- The operator guides a hanging nut runner by two grips beside its drum. This part carries them, with a control console between.
- Datum: front face of the front tab.
- It is held by two tabs, 20 mm thick at the front and 10 mm at the rear, with their middles 10 and 729 mm back. Each has two M5 threads, 15 mm apart across the part.
- Grips: centred 179 and 539 mm back, each with two M8 threads in its feet, 110 mm apart.
- Console: centred 359 mm back, held by two M6 screws 96 mm apart that are put in from inside its 6 mm floor.
- The drum's skin comes within about 30 mm of the part.
- A 300 N pull or push at any point, by hand.
- 20 a year, indoors.

This is a beam on two supports, 719 mm apart. A 300 N push at the middle gives 300 × 719 / 4 = 54 Nm. A flat bar of 30 by 20 mm, less a 9 mm hole, has a section modulus of 1,400 mm³, so the stress stays below 40 MPa. Aluminium 6061 carries that easily, and bends by less than 2 mm.

The bar is sawn to 739 mm and drilled in a jig. No milling is needed, since every neighbour sits on a flat face.

The grips have threads in their feet, so their screws come from behind through 9 mm holes. The 30 mm to the drum leaves room for the heads. The console is screwed from its inside, so the bar has two M6 threads for it, 11.5 mm deep. At each end two 6.6 mm holes take the M5 screws, with some play for the distance between the tabs.

The model, in CadQuery:

```python
"""Side rail."""

from math import radians, tan
import cadquery as cq

PITCH = {3: 0.5, 4: 0.7, 5: 0.8, 6: 1.0, 8: 1.25, 10: 1.5, 12: 1.75, 16: 2.0}
TAP_DRILL = {3: 2.5, 4: 3.3, 5: 4.2, 6: 5.0, 8: 6.8, 10: 8.5, 12: 10.2}
CLEAR = {3: 3.4, 4: 4.5, 5: 5.5, 6: 6.6, 8: 9.0, 10: 11.0, 12: 13.0}
DRILL_POINT = 140
PLATE_RIM_T = 18
RACE_W = 24
RACE_STEP = 4
YOKE_AT = PLATE_RIM_T + RACE_STEP + RACE_W
YOKE_T = 20
LID_AT = 770
LID_T = 10
SIDE_RAIL_W = 30
SIDE_RAIL_T = 20
SIDE_RAIL_END = 785
SIDE_SCREW_SPAN = 15
SIDE_THREAD_DEPTH = 11.5
GRIPS_AT = (225, 585)
GRIP_SPAN = 110
CONSOLE_AT = sum(GRIPS_AT) / 2
CONSOLE_SCREW_SPAN = 96


def point_length(d):
    return d / 2 / tan(radians(DRILL_POINT / 2))


def core_depth(m, depth):
    """How deep the core hole of a blind thread goes."""
    return depth + 1.5 * PITCH[m] + 0.25


def blind_hole(d, depth, core_d, core):
    """A hole down from the origin, over a narrower core hole that ends in the drill's point."""
    outline = [
        (0, -core - point_length(core_d)),
        (core_d / 2, -core),
        (core_d / 2, -depth),
        (d / 2, -depth),
        (d / 2, 0),
        (0, 0),
    ]
    return cq.Workplane("XZ").polyline(outline).close().revolve(360, (0, 0), (0, 1)).val()


def tapped_hole(m, depth):
    return blind_hole(m, depth, TAP_DRILL[m], core_depth(m, depth))


def row(count, pitch):
    return [(k - (count - 1) / 2) * pitch for k in range(count)]


SIDE_SCREWS = [(x, y) for x in (YOKE_AT + YOKE_T / 2, LID_AT + LID_T / 2) for y in row(2, SIDE_SCREW_SPAN)]
GRIP_SCREWS = [(middle + x, 0) for middle in GRIPS_AT for x in row(2, GRIP_SPAN)]
CONSOLE_SCREWS = [(CONSOLE_AT + x, 0) for x in row(2, CONSOLE_SCREW_SPAN)]


def make_side_rail():
    """Runs from the front tab (YOKE) to the rear tab (LID), and carries both grips and the console.

    X runs back along the part, and the brief's datum, the front face of the front tab, lies at X = 46.
    Z = 0 is the face that the grips and the console sit on; the tabs lie against the opposite face.
    """
    thread = tapped_hole(6, SIDE_THREAD_DEPTH)
    return (
        cq.Workplane("XY")
        .box(SIDE_RAIL_END - YOKE_AT, SIDE_RAIL_W, SIDE_RAIL_T, centered=(False, True, False))
        .translate((YOKE_AT, 0, -SIDE_RAIL_T))
        .pushPoints(SIDE_SCREWS)
        .hole(CLEAR[6], SIDE_RAIL_T)
        .pushPoints(GRIP_SCREWS)
        .hole(CLEAR[8], SIDE_RAIL_T)
        .pushPoints(CONSOLE_SCREWS)
        .cutEach(lambda loc: thread.moved(loc))
    )


result = make_side_rail()
```
